On the side of a round magnet, 2,210 mm across, sits a box with its electrical connections, and the box breathes through an opening of 100 x 190 in its roof plate; a hood is to keep drips and dropped tools out of that opening and still let air pass. It stands on the roof plate, which is 614 wide, reaches out to 1,426 from the magnet's axis and lies 205 below the magnet's flat top, whose outer edge has a chamfer of 8; the opening's centre is 1,335 from the axis. The box's removable cover slides on from outside, close round the plate's edges and 5 higher than its top, so the hood must leave it free; 30 are needed a year.

The hood needs a roof, two sides and one open end. That is a single sheet with two folds, laser-cut from 3 mm mild steel, which welds to the plate below. Two flat bars and a sill, also 3 thick, are welded to it.

Below the roof it is 608 wide outside, so a strip of 3 stays free along each edge of the plate, and its sides stop 4 short of the plate's front edge. The cover can then slide past, provided that the hood is welded on from inside: a fillet outside would fill the strip.

The sides are 205 high inside, so the roof lies directly on the magnet's top. Its rear edge can therefore be straight. If it ended with the sides, which reach the magnet's wall 1,063 from the axis, the chamfer would leave a slit under the roof, about 30 long and up to 8 high at each corner, through which drips on the magnet's top could run in. So the roof runs 20 further back, to 1,043: in the middle it overlaps the round magnet by about 62, of which 54 lie on the flat, and its corners lie on the flat too. A bead of sealant along the whole rear edge, laid once the hood is welded on, keeps drips from creeping under it. A roof set lower would need an edge cut to the curve.

The front is left open above the sill, over 602 x 185, nearly six times the vent's area. The roof runs 62 past the opening's outer edge, so what falls from above lands on it.

Drips don't stay there, though. They run off the front and the sides. From a roof that ended with the sides, at 1,422, they would fall on the plate, where the cover's rim, 5 high, holds them back, and flow into the opening 37 away. So the roof alone runs 25 further out at the front, to 1,447 from the axis, and drips 17 clear of the cover, whose face is at 1,430; the cover still slides in 200 below it. Where the roof runs on past the sides, in front and behind, it is 590 wide, which keeps it 3 clear of each fold.

At the sides, drips would still gather in the strip of 3 and seep into the box between plate and cover. So a flat bar 40 x 3 is welded on top along each side of the roof, over its whole length and with a tight seam along its inner edge, 20 of it standing out: it ends 324 from the middle, 14 clear of the cover's side at 310. The bars' front corners are rounded to 10, as an operator can brush against them. At the rear the bars lie 3 above the magnet's top; the sealant fills that gap across their ends, and turns round their outer corners to the magnet's rim.

A sill 20 high, welded to the plate and both sides, crosses the foot of the open front and holds back what still splashes onto the plate. It stands 10 behind the front edge of the sides, so that its seam can lie in front of it and stay clear of the cover.

CAD program (build123d, mm):

```python
"""Magnet box hood. Open toward -x.

The magnet's axis is x = y = 0, and the roof plate's top is z = 0; MAGNET_TOP and TURRET_TOP count from the ground.
"""

from build123d import *

UP = (0, 0, 1)
RIGHT = (1, 0, 0)
BACK = (0, 1, 0)
WAY = {"X": RIGHT, "Y": BACK, "Z": UP}
BOTH = (-1, 1)
MAGNET_D = 2210
MAGNET_TOP = 7320
TURRET_X = -1430
TURRET_W = 620
TURRET_TOP = 7115
TURRET_T = 3
ROOF_W, ROOF_OUT, ROOF_LAP = 590, 25, 20  # the roof runs on past the sides: in front to drip clear of the cover, behind onto the magnet's flat top
BAR_W, BAR_OUT, BAR_CORNER = 40, 20, 10  # the bars on the roof, which drip clear of the cover's sides
SILL_H, SILL_IN = 20, 10  # the sill stands back from the front, to leave room for its seam


def across(axis, level):
    return {"X": Plane.YZ.offset(level), "Y": Plane.XZ.offset(-level), "Z": Plane.XY.offset(level)}[axis]


def outline(points, plane=Plane.XY, r=0):
    """A closed sketch; a third number at a corner is its radius."""
    with BuildSketch(plane) as sketch:
        with BuildLine():
            Polyline(*[point[:2] for point in points], close=True)
        make_face()
        for u, v, *own in points:
            if radius := (own[0] if own else r):
                fillet(sketch.vertices().sort_by_distance((u, v, 0))[0], radius)
    return sketch.sketch


def prism(points, lo, hi, axis="Z", r=0, mode=Mode.ADD):
    extrude(outline(points, across(axis, lo), r), hi - lo, dir=WAY[axis], mode=mode)


def folded(points, t, lo, hi, axis, r=None):
    """Sheet of thickness t, folded with inside radius r; the points lie in the middle of the sheet."""
    r, sides = r or t, ([], [])
    ways = [(Vector(b) - Vector(a)).normalized() for a, b in zip(points, points[1:])]
    for point, before, after in zip(points, [ways[0], *ways], [*ways, ways[-1]]):
        mitre, bend = Vector(UP).cross(before + after) * (t / 2 / (1 + before.dot(after))), before.cross(after).Z
        for side, corners in zip(BOTH, sides):
            corners.append((point[0] + side * mitre.X, point[1] + side * mitre.Y, 0 if abs(bend) < 1e-9 else r + t * (side * bend < 0)))
    prism(sides[0] + sides[1][::-1], lo, hi, axis)


def turret_root():
    """Where the inner faces of the hood's sides meet the magnet's round wall."""
    return -((MAGNET_D / 2) ** 2 - (TURRET_W / 2 - 3 * TURRET_T) ** 2) ** 0.5


y, top = TURRET_W / 2 - 2.5 * TURRET_T, MAGNET_TOP - TURRET_TOP + TURRET_T / 2
front, root, skin = TURRET_X + 8, turret_root(), top + TURRET_T / 2
x0, x1, sill = front - ROOF_OUT, root + ROOF_LAP, front + SILL_IN
with BuildPart() as p:
    folded([(-y, 0), (-y, top), (y, top), (y, 0)], TURRET_T, front, root, "X")
    prism([(x0, -ROOF_W / 2), (x1, -ROOF_W / 2), (x1, ROOF_W / 2), (x0, ROOF_W / 2)], skin - TURRET_T, skin)
    for s in BOTH:
        rim = y + TURRET_T / 2 + BAR_OUT
        prism([(x0, s * (rim - BAR_W)), (x1, s * (rim - BAR_W)), (x1, s * rim), (x0, s * rim, BAR_CORNER)], skin, skin + TURRET_T)
    prism([(sill, -y), (sill + TURRET_T, -y), (sill + TURRET_T, y), (sill, y)], 0, SILL_H)  # its ends merge with the sides

result = p.part
```
